Each wheel of a tracked pool robot turns on a fixed hollow stub. Something has to keep it there and give the side cover a footing. The datum is the end of the post in the stub's centre, with distances outward.

- Post: 8.1 mm across, with a hole for a 4.2 mm screw. There is free room round it to a radius of 9 mm.
- Wheel hub: its end lies at -0.5 mm, from 28.7 to 34.8 mm across. It must stay free to turn.
- The wheel's bush, 28.5 mm across, ends at 0 and must be shut in.
- Side cover: a round foot, 29.4 mm across, comes down to 3 mm. The same screw passes through it, and the foot must be located sideways.
- Side force from the wheel in a dry skid turn: up to 40 N.
- Pool water; owners will take it off.
- 120,000 a year.

One screw holds cover, cap and wheel, so the cap is a washer that locates everything round it. It is a disc, 38 mm across and 3 mm thick. It covers the bush's end and overlaps the hub's whole end face. Because it seats on the post, the hub keeps its 0.5 mm of play however tight the screw is.

A ring underneath, 3 mm deep, fits round the post with about 0.2 mm a side and centres the cap before the screw goes in. On the outer face a raised rim, 1.5 mm high, slopes inward to a flat 30 mm across. The cover's foot slides down this slope and is then held sideways within 0.3 mm.

The load is small, so moulded ABS is enough. The cap is round, with a 4.6 mm hole in its middle, and an owner cannot put it on at a wrong angle.

The part in CadQuery (millimetres):

```python
"""Wheel cap."""

import cadquery as cq

WALL = 3
CLEAR = {2.9: 3.2, 3.5: 3.9, 4.2: 4.6, 3: 3.4, 4: 4.5, 5: 5.5}
CAP_D = 38
PLUG_D = 28

cap = (
    cq.Workplane("XZ")
    .polyline([
        (CLEAR[4.2] / 2, 0),
        (4.25, 0),
        (4.45, -3),
        (6.4, -3),
        (6.5, 0),
        (CAP_D / 2, 0),
        (CAP_D / 2, WALL + 1.5),
        (CAP_D / 2 - 2, WALL + 1.5),
        (PLUG_D / 2 + 1, WALL),
        (CLEAR[4.2] / 2, WALL),
    ])
    .close()
    .revolve(360, (0, 0, 0), (0, 1, 0))
)

result = cap
```
